A drawout circuit breaker rests with four pins in open saddles on two pull-out rails. Behind each saddle the pin's head drops in and keeps the rails from spreading. This part holds one saddle off its rail and carries it.

All heights are from the seated pin's axis.

- Pin head: Ø18 mm, 2.6 mm thick. It comes down from above and needs at least 0.5 mm of play on each side.
- Saddle: steel plate, 5 mm thick, 32 mm wide, its lower edge 30 mm below the axis.
- Rail: flat steel, 5 mm thick, free down to 48 mm below the axis.
- Load: in a short circuit 7 kN a side act 84 mm above the breaker's restraint and tip it onto its front pins, 143 mm ahead of that restraint: at most 7 x 84/143 = 4.1 kN on a saddle.
- Four in each cradle, 8,000 a year.

The gap behind the saddle is the whole point, and the plate's thickness sets it: 4 mm leaves the 2.6 mm head 0.7 mm on each side. Standard plate gives this without machining, so the part is a laser-cut rectangle of 38 x 22 mm in S355, which welds well to rail and saddle.

Its upper edge lies 11 mm below the pin's axis. The head reaches down 9 mm, so it hangs 2 mm clear, and the pin rests in the saddle and not on its head.

At both flanks and below, the plate stands 3 mm out from the saddle. This ledge takes a fillet weld; with flush edges there would be no corner to lay it in.

The saddle's middle is 4 + 2.5 = 6.5 mm off the rail. The 4.1 kN therefore tilt it with 27 N·m, and over 22 mm of height that pulls at the upper edge with only 1.2 kN.

The model, in build123d:

```python
"""Saddle spacer."""

import math
from functools import cache
from build123d import *

ORIGIN = (0, 0)
SADDLE_SPACER_T = 4
SADDLE_HALF = 16


def outline(*corners):
    """A polygon of corners (u, v), or (u, v, radius) where they are rounded."""
    if sum(a[0] * b[1] - b[0] * a[1] for a, b in zip(corners, corners[1:] + corners[:1])) < 0:
        corners = corners[::-1]
    runs = []
    for before, corner, after in zip(corners[-1:] + corners[:-1], corners, corners[1:] + corners[:1]):
        tip, radius = Vector(corner[:2]), corner[2] if len(corner) > 2 else 0
        if radius:
            a, b = (Vector(before[:2]) - tip).normalized(), (Vector(after[:2]) - tip).normalized()
            half = math.acos(a.dot(b)) / 2
            leg = radius / math.tan(half)
            runs.append((tip + a * leg, tip + (a + b).normalized() * (radius / math.sin(half) - radius), tip + b * leg))
        else:
            runs.append((tip,))
    with BuildSketch(mode=Mode.PRIVATE) as sketch:
        with BuildLine():
            for run, following in zip(runs, runs[1:] + runs[:1]):
                if len(run) == 3:
                    ThreePointArc(*run)
                if (following[0] - run[-1]).length > 1e-6:
                    Line(run[-1], following[0])
        make_face()
    return sketch.sketch


def rect(u0, u1, v0, v1, radius=0):
    return outline((u0, v0, radius), (u1, v0, radius), (u1, v1, radius), (u0, v1, radius))


def discs(diameter, places=(ORIGIN,)):
    with BuildSketch(mode=Mode.PRIVATE) as sketch:
        with Locations(*places):
            Circle(diameter / 2)
    return sketch.sketch


def pad(axis, start, end, sketch, draft=0, mode=Mode.ADD):
    """Extrudes the sketch from start to end along the axis; with draft it narrows on the way."""
    plane, sign = {"x": (Plane.YZ, 1), "y": (Plane.XZ, -1), "z": (Plane.XY, 1)}[axis]
    faces = [face if face.normal_at().Z > 0 else -face for face in sketch.faces()]
    prism = extrude(faces, abs(end - start), taper=draft, mode=Mode.PRIVATE)
    if (end - start) * sign < 0:
        prism = prism.mirror(Plane.XY)
    add(prism.moved(plane.offset(start * sign).location), mode=mode)


def pocket(axis, start, end, sketch, draft=0):
    pad(axis, start, end, sketch, draft, Mode.SUBTRACT)


def bore(axis, start, end, diameter, places=(ORIGIN,), draft=0):
    pocket(axis, start, end, discs(diameter, places), draft)


def blank(thickness, sketch, *holes):
    """A flat piece about x = 0, with holes (diameter, places)."""
    with BuildPart() as piece:
        pad("x", -thickness / 2, thickness / 2, sketch)
        for diameter, places in holes:
            bore("x", -thickness, thickness, diameter, places)
    return piece.part


@cache
def make_saddle_spacer():
    """It stands the saddle off the rail; the head of the carrying pin drops into the gap."""
    return blank(SADDLE_SPACER_T, rect(-SADDLE_HALF - 3, SADDLE_HALF + 3, -33, -11, 2))


result = make_saddle_spacer()
```
